This is the pressure wall of a single-acting lift cylinder on a pallet stacker, two to a truck and 800 a year. A 38 mm plunger works in it over a 755 mm stroke, steadied by a 46.7 mm bronze guide on its lower end. Below, a steel foot, 57 mm outside, enters the tube with a 46.8 mm plug, 8 mm long, and is welded to it. Above, 823 mm from the foot's shoulder, the sealing head sits on the tube's end. From that end down, the head has a 50.9 mm land with an O-ring over the first 7 mm, then an M50 x 1.5 thread from 12 to 30 mm. A frame tie steadies the cylinder in a slot 58 mm wide, through which it is lowered foot first. The oil stands at up to 155 bar, and the cylinder is to be rated for 180 bar.

Guide and plug call for a 47 mm bore, and the slot allows less than 58 mm outside. Honed tube of 57 × 5 mm fits both, and its bore needs no more work.

The plain wall sees 18 × 47 / (2 × 5) = 85 MPa at 180 bar. The weakest place is the top, where the O-ring's seat is bored to 51 mm and leaves 3 mm: 18 × 51 / (2 × 3) = 153 MPa. S355 bears that with a factor of 2.3.

The seat is 8 mm deep with a chamfer that leads the O-ring in. The M50 x 1.5 thread follows over 25 mm, then a 4 mm relief of 50.4 mm where the tool runs out. The seat is wider than the thread, so the head's own thread passes through it without scoring it.

The tube is sawn to 823 mm, and both its ends are machined. S355 welds well to the foot, but the two are flush at 57 mm, and a square lower end would leave the weld no groove. That end therefore has an outside bevel of 4 mm at 45 degrees, which leaves 1 mm to stand on the foot's shoulder. At the end of the stroke 180 bar pulls on the weld with 18 × π/4 × 47² = 31 kN, which 4 mm of weld bears at 47 MPa. The weld is then dressed down to 57 mm, or it won't pass the slot.

The part in CadQuery (millimetres):

```python
"""Cylinder tube."""

import cadquery as cq

STROKE = 755
SEAT_TIE_Z = 510
TUBE_D = 57
TUBE_WALL = 5
WELD_BEVEL = 4  # the groove for the foot's weld; the rest of the wall stands on the foot's shoulder
FOOT_H = 20
FOOT_PLUG = 8
GUIDE_L = 25
GLAND_NECK = 35
GLAND_THREAD = 50
SEAL_BORE = GLAND_THREAD + 1
TUBE_Z = SEAT_TIE_Z + FOOT_H
GUIDE_Z = TUBE_Z + FOOT_PLUG
GLAND_Z = GUIDE_Z + GUIDE_L + STROKE + GLAND_NECK

bore, top, t = TUBE_D - 2 * TUBE_WALL, GLAND_Z - TUBE_Z, GLAND_THREAD
tube = (
    cq.Workplane("XZ")
    .polyline(
        [
            (bore / 2, 0),
            (TUBE_D / 2 - WELD_BEVEL, 0),
            (TUBE_D / 2, WELD_BEVEL),
            (TUBE_D / 2, top),
            (SEAL_BORE / 2 + 0.7, top),
            (SEAL_BORE / 2, top - 0.7),
            (SEAL_BORE / 2, top - 8),
            (t / 2, top - 8),
            (t / 2, top - 33),
            ((t + 0.4) / 2, top - 33),
            ((t + 0.4) / 2, top - 37),
            (bore / 2, top - 37),
        ]
    )
    .close()
    .revolve(360, (0, 0), (0, 1))
)

result = tube
```
